Something has to keep a small motor pressed into its gearbox, and also keep tugs on its two leads away from the solder tabs. Take z along the motor from the gearbox's output axis, x across the motor's flats and y across its round sides. The motor ends at z = 50.8, with a 6.2 mm bush standing out on its axis. The neck round it has flats at x = ±8.8. Each flat carries a hook 4 mm wide, whose holding face is at z = 30.6 and whose lip leaves 1.0 mm of height. Both solder tabs stand out on the +x side at y = ±5.5. The leads are 1.2 mm across, and pupils fit everything by hand. The yearly need is 50,000.

A part that stretches can hold the motor without a screw, so I mould a stirrup in clear TPU. It passes round the motor's end, and its legs hook on at both flats.

The legs are 0.9 mm thick, to slip under the 1.0 mm lips. Each has a 4.4 × 3 mm window and a 2.4 mm bar that sits behind the hook. The inside of the end lies at z = 50.4, so the strap is 0.4 mm too short and keeps the motor on its seat. At 8 mm wide, the strap clears the solder tabs by about 1.3 mm. The end widens to a 10.6 mm ring round a 6.4 mm hole for the bush.

A lug beside the ring has two 1.0 mm eyes. Each 1.2 mm lead is drawn through one and gripped over 4 mm, so a pull ends there.

CAD program (CadQuery, mm):

```python
"""Motor strap. A soft stirrup round the motor's end, stretched onto the hooks of both case halves.
Each lead is drawn through a tight eye in its lug, so that a pull on the leads doesn't reach the motor's tabs."""

import cadquery as cq

DRAFT = 1
PLAY = 0.2
MOTOR_AT = 25.8
NECK_WALL = 1.2
HOOK_AT = 30.6
HOOK_WIDE = 4
STRAP_WIDE, STRAP_THICK, STRAP_BAR, STRAP_WINDOW, STRAP_EYE_D, STRAP_R = 8, 0.9, 2.4, 3, 10.6, 1
STRAP_STRETCH = 0.4  # the strap is this much too short, and so presses the motor onto its seat
LEAD_EYES_AT, LEAD_EYES_APART, LEAD_LUG_LONG, LEAD_LUG_WALL = 8.3, 2, 4, 1  # on the strap
MOTOR_FLATS = 15
MOTOR_LONG = 25
BUSH_D = 6.2
LEAD_D, LEAD_PINCH = 1.2, 0.2  # the eyes are this much tighter than the leads, and so pinch them

NECK_FLAT = (MOTOR_FLATS + PLAY) / 2 + NECK_WALL

STRAP_FROM, STRAP_END = HOOK_AT - STRAP_BAR, MOTOR_AT + MOTOR_LONG - STRAP_STRETCH
LEAD_EYE_D = LEAD_D - LEAD_PINCH
LEAD_EYES = [(LEAD_EYES_AT + side * LEAD_EYES_APART / 2, STRAP_END + LEAD_LUG_WALL + LEAD_EYE_D / 2) for side in (1, -1)]

# In the strap's own frame: z along the motor, x across its flats.
strap_windows = (
    cq.Workplane("XY", origin=(0, 0, HOOK_AT))
    .box(2 * (NECK_FLAT + 4), HOOK_WIDE + 0.4, STRAP_WINDOW, centered=(True, True, False))
)

out = NECK_FLAT + STRAP_THICK
inside = (
    cq.Workplane("XY", origin=(0, 0, STRAP_FROM))
    .box(2 * NECK_FLAT, STRAP_WIDE, STRAP_END - STRAP_FROM, centered=(True, True, False))
    .edges("|Y and >Z").fillet(STRAP_R)
)
stirrup = (
    cq.Workplane("XY", origin=(0, 0, STRAP_FROM))
    .box(2 * out, STRAP_WIDE, STRAP_END + STRAP_THICK - STRAP_FROM, centered=(True, True, False))
    .edges("|Y and >Z").fillet(STRAP_R + STRAP_THICK)
    .cut(inside)
)

end = cq.Workplane("XY", origin=(0, 0, STRAP_END))
eye = end.circle(STRAP_EYE_D / 2).extrude(STRAP_THICK)
lug_end = LEAD_EYES[0][0] + LEAD_EYE_D / 2 + LEAD_LUG_WALL
lug = (
    end.center(0, (STRAP_WIDE / 2 + lug_end) / 2)
    .rect(LEAD_LUG_LONG, lug_end - STRAP_WIDE / 2)
    .extrude(LEAD_EYE_D + 2 * LEAD_LUG_WALL, taper=DRAFT)
)
lead_eyes = (
    cq.Workplane("YZ")
    .pushPoints(LEAD_EYES)
    .circle(LEAD_EYE_D / 2)
    .extrude(LEAD_LUG_LONG / 2, both=True)
)
bush = cq.Workplane("XY", origin=(0, 0, STRAP_END)).circle((BUSH_D + 0.2) / 2).extrude(STRAP_THICK)

strap = stirrup.union(eye).union(lug).cut(lead_eyes).cut(bush).cut(strap_windows)

result = strap
```
